- The swinging post of a home gym's leg press, between a floor pivot and the press plate's slide.
- Datum: pivot axis, frame at rest. x points away from the seat and z up, in mm.
- Foot: two cheeks, 50 mm apart, come up from the pivot on a line leaning 7 degrees toward the seat. They lap this part from 83 to 138 mm along that line.
- Head: two upright cheeks, 50 mm apart, centred on x = -48. They lap it from z = 604 to 659.
- At rest it lies against the vertical end of the seat frame, at x = -83, z = 449.
- Two 90 mm pulleys with M10 axles and 16 mm side spacers. One at (-57, 322) has both cable runs toward the seat. One at (-8, 202) has its 5 mm cable passing underneath, from front to rear. In a leg press that cable's front end is held by a stop ball at (64, 170), in a wire cage welded to this part, and the cable runs back about level.
- Each pulley has one 8 mm cable keeper, 52 mm from its axle.
- Feet push 1,150 N at z = 763. The swing is 36 degrees.
- 20,000 a year.

The foot leans 7 degrees but the head must stand upright, flat against the seat frame's end. A 50 x 70 x 2 mm S235 tube with one 7 degree bend, 396 mm from the pivot, does both. Its 50 mm width fits between the cheeks.

The pulleys are wider than the tube is deep, so each axle is set 17 mm off centre and the rim stands 27 mm out of one wall. The upper pulley needs only a 124 mm slot on the seat side. The lower one has a 100 mm slot in front for its rim, and an 80 mm slot behind for the cable. All are 27 mm wide with 10 mm corners.

The cable lifts off the lower pulley at about 6 degrees of swing. With the 8 mm keeper alone it would bear on that rod from about 12, and at 36 degrees bend about 22 degrees over it, at every stroke, which would break its wires early. So a fixed, grooved nylon shoe, just behind the rod, takes the cable from about 10 degrees. At full swing the cable bends about 24 degrees there, but over the pulleys' 40 mm radius. Along the leaning foot, the groove's floor peaks 47 mm below the axle, and 3 mm behind it. That is 2 mm clear of the pulley's rim, and holds the cable about 1 mm off the rod.

The shoe is asked of the pulleys' designer: 36 mm long, 45 mm wide and 30 mm high, with a 22 mm groove, so that its sides stand beside the pulley's rim. It goes in through the tube's open foot after coating. Four 4.2 x 13 mm tapping screws hold it, through 4.5 mm holes in the tube's sides; their heads are 8 mm above the foot cheeks.

With the cables taking the push, the worst section is at the upper pulley: 1,150 N x 441 mm = 507 Nm, about 110 MPa with the slot and axle holes taken out.

The tube is bent at a 210 mm radius, drilled, and milled for the slots. It is powder-coated after welding.

The model, in CadQuery:

```python
"""Leg press lever, at rest. The pivot axis, the brief's datum, is at x = 1257, z = 27 here."""

from math import cos, radians, sin, tan
import cadquery as cq

WALL, CORNER = 2, 4  # wall and corner radius of all box tubes
WIDE = 50
DEEP = 70
ROD_HOLE = 8.2
SHOE_HOLE = 4.5  # for the 4.2 mm tapping screws that hold the cable's nylon shoe
SPACER_HOLE = 16.5
KEEP = 52  # from an axle to the keeper rod that holds its cable in
INSET = 17
SLOT, SLOT_W, SLOT_R = 100, 27, 10


def point(frame, x=0, y=0, z=0):
    return cq.Vector(*(frame * cq.Location((x, y, z))).toTuple()[0])


def polar(radius, angle):
    """A shift in a frame's x-z plane: 0 degrees is along its z, 90 along its x."""
    return cq.Location((radius * sin(radians(angle)), 0, radius * cos(radians(angle))))


LEAN = 7
BEND_R = 210


def wall_at(pulley, turn, depth, along=0):
    """The place on a tube's wall, turn degrees from the top, that a pulley's slot is cut from."""
    return pulley * cq.Location((0, 0, 0), (0, 1, 0), turn) * cq.Location((along, 0, depth))


NEAR_WALL, FAR_WALL = DEEP / 2 - INSET, DEEP / 2 + INSET
SWING = cq.Location((1257, 0, 27), (0, 1, 0), -LEAN)  # the pivot, and the slant of the lower half
CHEEK_FREE = 83
KNEE = 396
SWING_FOOT = point(SWING, z=CHEEK_FREE)
SWING_KNEE = point(SWING, z=KNEE)
SWING_TOP = cq.Vector(SWING_KNEE.x, 0, 686)
DRIVE_PULLEY = SWING * cq.Location((-INSET, 0, 327))
LOW_PULLEY = SWING * cq.Location((INSET, 0, 201))
SWING_KEEPERS = (DRIVE_PULLEY * polar(KEEP, 145), LOW_PULLEY * polar(KEEP, 175))
SHOE_SCREWS = [LOW_PULLEY * cq.Location((x, 0, -51)) for x in (-9, -31)]  # behind the lower keeper, above the foot cheeks
SWING_SLOTS = [
    (wall_at(DRIVE_PULLEY, -90, NEAR_WALL, -8), 124),
    (wall_at(LOW_PULLEY, -90, FAR_WALL, -55), 80),
    (wall_at(LOW_PULLEY, 90, NEAR_WALL), SLOT),
]

# centre line of the tube, with the knee rounded to BEND_R
BEND_LENGTH = BEND_R * tan(radians(LEAN / 2))  # from the knee to either end of the bend
BEND_START = point(SWING, z=KNEE - BEND_LENGTH)
SWING_PATH = (
    cq.Workplane("XZ")
    .moveTo(SWING_FOOT.x, SWING_FOOT.z)
    .lineTo(BEND_START.x, BEND_START.z)
    .tangentArcPoint((SWING_KNEE.x, SWING_KNEE.z + BEND_LENGTH), relative=False)
    .lineTo(SWING_TOP.x, SWING_TOP.z)
    .wire()
    .val()
)


def swept_bar(inset=0):
    """The tube's outline, drawn in by inset, along the whole path."""
    section = (
        cq.Sketch()
        .rect(WIDE - 2 * inset, DEEP - 2 * inset)
        .vertices()
        .fillet(CORNER - inset)
    )
    foot = cq.Plane(origin=SWING_FOOT, xDir=(0, 1, 0), normal=SWING_KNEE - SWING_FOOT)
    return cq.Workplane(foot).placeSketch(section).sweep(SWING_PATH)


def cross_drill(d, *places):
    centres = [(point(place).x, point(place).z) for place in places]
    return cq.Workplane("XZ").pushPoints(centres).circle(d / 2).extrude(DEEP, both=True)


tube = (
    swept_bar()
    .cut(swept_bar(WALL))
    .cut(cross_drill(SPACER_HOLE, DRIVE_PULLEY, LOW_PULLEY))
    .cut(cross_drill(ROD_HOLE, *SWING_KEEPERS))
    .cut(cross_drill(SHOE_HOLE, *SHOE_SCREWS))
)

for place, length in SWING_SLOTS:
    slot = cq.Workplane("XY").box(length, SLOT_W, 2 * (WALL + 1)).edges("|Z").fillet(SLOT_R)
    tube = tube.cut(cq.Workplane(obj=slot.val().moved(place)))

result = tube
```
